Between the spinning blade rows of a vacuum pump stand fixed vanes that pass the gas downward. The rotor is one piece and already in place, so each vane disc must go in from the sides.

Heights are from the disc's underside:
- Blade row below: top at −0.8. Row above: bottom at 2.5. Blades run from 48 to 68 mm radius and lean 17° from flat.
- Rotor drum between them: 87 mm diameter.
- Clamping rings above and below grip everything outside 137.5 mm diameter; a 143 mm recess centres the disc. The clamped thickness is 0.5 mm.
- The rotor can rise 0.3 mm from these heights, and can't sink.
- Load: 100 mbar across the disc, for a moment, if air rushes in.
- High vacuum, warm, bare metal.
- 24,000 pieces a year, each half a disc.

At 24,000 a year, a half disc with all its vanes stamped and set in one progressive die beats any machining. Aluminium 5052-H32 is soft enough to bend on a radius of one thickness.

The half carries 30 vanes, set at 15° against the lean of the blades. They bend upward only, to 1.9 mm, so the piece has a flat underside and slides through the 3.3 mm space between rows. That leaves 0.8 mm to the blades below and 0.6 mm to those above. The rim is 142.6 mm across, inside the 143 recess, and each half stops 0.1 mm short of the middle, so the two never jam. The inner edge, at 44.5 mm radius, clears the drum by 1 mm.

Each vane hangs on a spoke that widens outward to 1.9 mm. Counted as free cantilevers at 100 mbar, spokes of 0.5 mm sheet reach yield, about 190 MPa, and sag 1.5 mm, more than the gap. The inner rim ties them together but can't hold them up, since all sag alike, and the vanes don't stiffen the necks at the outer rim, where the stress peaks. So a 0.5 mm disc has no reserve against yield and, by this sum, sags 0.7 mm too far, or 1 mm when the rotor has risen, into the spinning blades.

The sheet is therefore 0.8 mm thick. The same sum then gives 190 × (0.5/0.8)² = 74 MPa and 1.5 × (0.5/0.8)³ = 0.4 mm. That stays within the 0.6 mm above the vanes, and within the 0.5 mm that remains below when the rotor has risen. An inrush test must still confirm it. The thicker sheet also narrows the gas passage along the vanes, at mid-length from 0.6 to 0.3 mm, so the pump's flow and compression must be measured with these discs.

The rim is now 0.3 mm thicker than the clamped thickness in the brief. The designer of the clamping rings is asked to make the ring above each disc 0.3 mm lower between its clamping faces. Without that, each disc would lift all those above it by 0.3 mm, toward the blades.

The part in CadQuery (millimetres):

```python
"""Lower stator."""

import math
import cadquery as cq

ROOT, VANE_ANGLE, VANES, SHEET, NECK = 48, 15, 30, 0.8, 1.9  # a 0.5 sheet would sag into the blades when air rushes in
ROTOR_D = 136
STATOR_D, STATOR_RIM, STATOR_SPLIT, SLOT_W = 142.6, 3.5, 0.1, 0.6


def window_angle():
    """What one vane's opening spans; the rest of the pitch is a spoke, which widens toward the outer rim."""
    return 180 / VANES - math.degrees(NECK / (ROTOR_D / 2))


def vane_window():
    """That opening, beside a spoke whose edge lies along x."""
    slope, tip = math.tan(math.radians(window_angle())), ROTOR_D / 2
    return [(ROOT, 0), (ROOT, -ROOT * slope), (tip, -tip * slope), (tip, 0)]


def vane_flat():
    """The vane in that opening before it is set."""
    turn, slot = math.radians(window_angle()), max(SLOT_W, SHEET)
    inner, outer = ROOT + slot, ROTOR_D / 2 - slot
    return [(inner, 0), *[(x, slot / math.cos(turn) - x * math.tan(turn)) for x in (inner, outer)], (outer, 0)]


def vane_allowance():
    """Of the bend, whose inside radius is one thickness."""
    return math.radians(VANE_ANGLE) * 1.38 * SHEET


def stator_vane():
    (inner, _), *edge, (outer, _) = vane_flat()
    hinge = 2 * SHEET
    bend = (
        cq.Workplane("XZ")
        .moveTo(inner, 0)
        .rect(outer - inner, SHEET, centered=False)
        .revolve(VANE_ANGLE, (0, hinge), (-1, hinge))
    )
    blade = (
        cq.Workplane("XY")
        .polyline([(inner, 0), *[(x, y + vane_allowance()) for x, y in edge], (outer, 0)])
        .close()
        .extrude(SHEET)
        .rotate((0, 0, hinge), (-1, 0, hinge), VANE_ANGLE)
    )
    return bend.union(blade)


def around(piece):
    """One copy of the piece for each vane of the half."""
    first = window_angle() - 90
    return (
        cq.Workplane("XY")
        .polarArray(0, first, 180 / VANES, VANES, fill=False)
        .eachpoint(lambda loc: piece.val().moved(loc))
    )


outer_r, inner_r = STATOR_D / 2, ROOT - STATOR_RIM
outer_y = math.sqrt(outer_r**2 - STATOR_SPLIT**2)
inner_y = math.sqrt(inner_r**2 - STATOR_SPLIT**2)

window = cq.Workplane("XY").polyline(vane_window()).close().extrude(SHEET)

half = (
    cq.Workplane("XY")
    .moveTo(STATOR_SPLIT, -outer_y)
    .threePointArc((outer_r, 0), (STATOR_SPLIT, outer_y))
    .lineTo(STATOR_SPLIT, inner_y)
    .threePointArc((inner_r, 0), (STATOR_SPLIT, -inner_y))
    .close()
    .extrude(SHEET)
    .cut(around(window))
    .union(around(stator_vane()))
)

result = half
```
